A paint robot's pedestal has a wide column below and a narrower drum above. This part joins them. Angles and places count from the upright axis.

- Below: a steel ring, 620 mm outside and 540 mm inside, with twelve M10 threads on a 580 mm circle, the first at 15°.
- Above: a steel drum, 410 mm outside, 10 mm wall, standing on the part for good.
- A steel block with a 96 × 44 mm foot, centred at x −50, y −302 mm, is held by two M6 screws at x −90 and x −10. Its foot must not overhang the rim.
- Cables and hoses rise through the middle; keep 300 mm clear.
- Loads from the drum: 1.5 kN m of tilt, 3.2 kN m of twist and a 160 kg arm.
- People brush against it and wipe it: no proud screw heads on the column joint, no sharp upper rim.
- 300 a year.

Since the drum is welded on, the deck is S235: a flat ring cut by laser, then drilled, tapped and finished on the mill.

The outside is 730 mm. The block's far corner lies 339 mm from the axis, so it stays inside the rim, with room left for a 6 mm radius there. Its inner edge covers part of one screw recess. The 370 mm bore lies inside the drum's 390 mm, which leaves a 10 mm ledge inside its wall, and it clears the lines.

The lower rim stands out 55 mm from the column and is drawn as a square cut edge, which can cut a hand that wipes it. It must be broken by 0.3 mm all round before the drum is welded on.

The thickness of 25 mm comes from the screws. An M10 head is 10 mm high; an 18 mm recess 11 mm deep sinks it, and 14 mm of plate remain under it. Bending is small: 1.5 kN m puts about 11 N on each millimetre of drum wall, 85 mm inside the screw circle, or 9 MPa in the plate. The twist gives each of the twelve screws 0.9 kN.

The model, in build123d:

```python
"""Deck."""

import math
from collections import namedtuple
from build123d import *

Holes = namedtuple("Holes", "on at d z0 z1")  # plane, places, diameter or thread, mouth and end along the plane's normal


def polar(r, angle):
    return r * math.cos(math.radians(angle)), r * math.sin(math.radians(angle))


def circle_of(pcd, count, start=0, about=(0, 0)):
    return tuple((about[0] + x, about[1] + y) for x, y in (polar(pcd / 2, start + 360 * k / count) for k in range(count)))


def grid_of(xs, ys):
    return tuple((x, y) for x in xs for y in ys)


def clear_of(holes, z0, z1, on=None):
    """The clearance holes that go with a set of threads."""
    return Holes(on or holes.on, holes.at, CLEARANCE[holes.d], z0, z1)


PITCH = {3: 0.5, 4: 0.7, 5: 0.8, 6: 1, 8: 1.25, 10: 1.5, 12: 1.75, 16: 2}
CLEARANCE = {3: 3.4, 4: 4.5, 5: 5.5, 6: 6.6, 8: 9, 10: 11, 16: 18}
LEAD = 0.5
AXIS = ((0, 0),)
FLAT = Plane.XY
DECK_D, DECK_BORE, DECK_T, DECK_EDGE = 730, 370, 25, 6
RING_T = 12
DECK_TAPS = Holes(FLAT, circle_of(580, 12, 15), 10, RING_T, 0)
DECK_HOLES = clear_of(DECK_TAPS, DECK_T, 0)
DECK_SINKS = Holes(FLAT, DECK_TAPS.at, 18, DECK_T, 14)
BLOCK_AT = (-50, -302)
BLOCK_FOOT = (96, 44, 12)
BLOCK_HOLES = Holes(FLAT, grid_of((-40, 40), (0,)), CLEARANCE[6], BLOCK_FOOT[2], 0)
BLOCK_TAPS = Holes(FLAT, tuple((BLOCK_AT[0] + x, BLOCK_AT[1]) for x, _ in BLOCK_HOLES.at), 6, DECK_T, 0)


def broken(profile):
    """The corners (r, z) of a profile; a third number chamfers that corner."""
    out = []
    for before, p, after in zip(profile[-1:] + profile[:-1], profile, profile[1:] + profile[:1]):
        here = Vector(p[:2])
        out += [tuple(here + (Vector(q[:2]) - here).normalized() * p[2])[:2] for q in (before, after)] if len(p) > 2 else [p]
    return out


def section_plane(on):
    return Plane(on.origin, on.x_dir, -on.y_dir)


def spin(profile, on=FLAT, mode=Mode.ADD):
    """Revolves a profile (r, z) about the plane's normal."""
    with BuildSketch(section_plane(on)) as section:
        Polygon(*broken(profile), align=None)
    revolve(section.sketch, Axis(on.origin, on.z_dir), mode=mode)


def band(bore, d, z0, z1, on=FLAT, mode=Mode.ADD):
    spin([(bore / 2, z0), (d / 2, z0), (d / 2, z1), (bore / 2, z1)], on, mode)


def boss(d, z0, z1, on=FLAT, at=AXIS, taper=0, mode=Mode.ADD):
    with BuildSketch(on.offset(z0)) as rounds:
        with Locations(*at):
            Circle(d / 2)
    extrude(rounds.sketch, abs(z1 - z0), on.z_dir * math.copysign(1, z1 - z0), taper=taper, mode=mode)


def drilled(*sets):
    for h in sets:
        boss(h.d, h.z0, h.z1, h.on, h.at, mode=Mode.SUBTRACT)


def bored(*sets):
    """Seats with a lead-in at the mouth."""
    for h in sets:
        lead = math.copysign(LEAD, h.z1 - h.z0)
        for place in h.at:
            spin([(0, h.z0), (h.d / 2 + LEAD, h.z0), (h.d / 2, h.z0 + lead), (h.d / 2, h.z1), (0, h.z1)], h.on.shift_origin(h.on.from_local_coords(place)), Mode.SUBTRACT)


def tap_drill(h):
    """The core hole of a thread, which runs on past the thread's end."""
    return h._replace(d=round(h.d - PITCH[h.d] + 0.01, 1), z1=h.z1 + math.copysign(2 * PITCH[h.d], h.z1 - h.z0))


def tapped(*sets):
    for h in sets:
        drilled(h, tap_drill(h))


with BuildPart() as deck:
    band(DECK_BORE, DECK_D, 0, DECK_T)
    fillet(deck.edges().filter_by(GeomType.CIRCLE).group_by(Axis.Z)[-1].sort_by(SortBy.RADIUS)[-1], DECK_EDGE)
    drilled(DECK_HOLES)
    bored(DECK_SINKS)
    tapped(BLOCK_TAPS)

result = deck.part
```
